A servo motor stands shaft down on a robot's turret and drives a wheel inside with its pinion. This part joins the motor to the casting and sets the gears' centre distance.

Datum: the casting's round machined face, on the pinion's axis.

- Casting: bore 98 H7, 24 deep; O-ring 102 × 2.5 in a groove round it; eight M8 threads, 15 deep, on a 144 circle from 22.5°.
- The machined spot is 176 wide. Beside it the rough casting stands up to 8 higher.
- Motor: flange 180 square and 18 thick, its face 46 above the datum; pilot 114.3 × 3; O-ring 117 × 2 round the pilot, in the flange's face; four M12 × 35 screws on a 200 circle at 45°.
- The pinion, 87.5 across, must pass through.
- The motor weighs 35 kg, is 430 tall and gives about 90 N m at peak; the turret swings at 148°/s.
- Grease below, dust outside; 300 a year.

What matters is that the two pilots share one axis, because their error adds to the gears' backlash. So the part is turned from 6061-T6 bar, and then milled to the motor's 180 square.

- The spigot is 97.95 across and 8 long, and closes the O-ring's groove.
- The motor's pilot bore is 5 deep, 2 more than the pilot, so the flange seats on its face. A 90 mm bore lets the pinion through.
- The lowest 10 mm are a round foot of 166. It fits in the machined spot and lifts the square corners 2 mm over the rough casting.
- Eight M8 screws have their heads sunk 9 deep under the motor's flange, outside its pilot and its O-ring.
- The M12 threads are 24 deep, but the motor's screws reach only 17 into them, 1.4 diameters and not the two that are usual in aluminium. That holds: the threads strip at about 88 kN (17 mm × 26 mm² per mm × 200 MPa), and a screw tightened as class 8.8 pulls about 42 kN. They end blind above the foot.

CAD program (OpenSCAD, mm):

```openscad
// J1 motor plate.

$fn = 192;

STOCK = 3;
LEAD = 0.8;  // lead-in chamfer
PLAY = 0.05;  // off a pilot's diameter
eps = 0.01;

// ISO 4762 cap screws and their holes
M8_CLEAR = 9;
M8_SINK = 14.5;
M12_PITCH = 1.75;
M12_CORE = 10.2;
DRILL_POINT = 140;

MOTOR_FRAME = 180;
MOTOR_PILOT_D = 114.3;
MOTOR_CIRCLE = 200;
MOTOR_SCREW = 12;
MOTOR_PILOT = 3;  // height
J1_PLATE_T = 46;
J1_PLATE_SPIGOT = 98;
PINION_WAY = 90;
J1_PLATE_FOOT = 166;
J1_PLATE_FOOT_T = 10;
J1_PLATE_SPIGOT_T = 8;
J1_PLATE_CORNER = 20;
J1_PLATE_SPOTS = 144;  // bolt circle

module circle_of(count, d, start = 0) {
    for (k = [0 : count - 1])
        rotate([0, 0, start + 360 * k / count])
            translate([d / 2, 0, 0])
                children();
}

// A rectangle with round corners.
module panel(length, width, radius) {
    offset(r = radius)
        square([length - 2 * radius, width - 2 * radius], center = true);
}

// A body of revolution about z through (diameter, z).
module turned(profile) {
    rotate_extrude()
        polygon([for (p = profile) [p[0] / 2, p[1]]]);
}

// The holes are drawn with their mouth at z = 0.
module clear_hole(clear, head, depth, sink) {
    turned([
        [0, STOCK], [head, STOCK], [head, -sink],
        [clear, -sink], [clear, -depth], [0, -depth]
    ]);
}

module tap_hole(size, core, pitch, depth) {
    floor_z = -depth - 3 * pitch;
    point = core / 2 / tan(DRILL_POINT / 2);
    turned([
        [0, STOCK], [size, STOCK], [size, -depth],
        [core, -depth], [core, floor_z], [0, floor_z - point]
    ]);
}

// The motor's pilot seat and the way through for its pinion.
module motor_seat() {
    seat = MOTOR_PILOT + 2;
    through = J1_PLATE_T + J1_PLATE_SPIGOT_T + 1;
    turned([
        [0, STOCK],
        [MOTOR_PILOT_D + 2 * LEAD, STOCK],
        [MOTOR_PILOT_D + 2 * LEAD, 0],
        [MOTOR_PILOT_D, -LEAD],
        [MOTOR_PILOT_D, -seat],
        [PINION_WAY + 2 * LEAD, -seat],
        [PINION_WAY, -seat - LEAD],
        [PINION_WAY, -through],
        [0, -through]
    ]);
}

module j1_plate_cuts() {
    translate([0, 0, J1_PLATE_T]) {
        motor_seat();
        circle_of(8, J1_PLATE_SPOTS, 22.5)
            clear_hole(M8_CLEAR, M8_SINK, J1_PLATE_T + 1, 9);
        circle_of(4, MOTOR_CIRCLE, 45)
            tap_hole(MOTOR_SCREW, M12_CORE, M12_PITCH, 24);
    }
}

spigot = J1_PLATE_SPIGOT - PLAY;

difference() {
    union() {
        translate([0, 0, J1_PLATE_FOOT_T])
            linear_extrude(J1_PLATE_T - J1_PLATE_FOOT_T)
                panel(MOTOR_FRAME, MOTOR_FRAME, J1_PLATE_CORNER);
        turned([
            [0, J1_PLATE_FOOT_T + eps],
            [J1_PLATE_FOOT, J1_PLATE_FOOT_T + eps],
            [J1_PLATE_FOOT, 0],
            [spigot, 0],
            [spigot, LEAD - J1_PLATE_SPIGOT_T],
            [spigot - 2 * LEAD, -J1_PLATE_SPIGOT_T],
            [0, -J1_PLATE_SPIGOT_T]
        ]);
    }
    j1_plate_cuts();
}
```
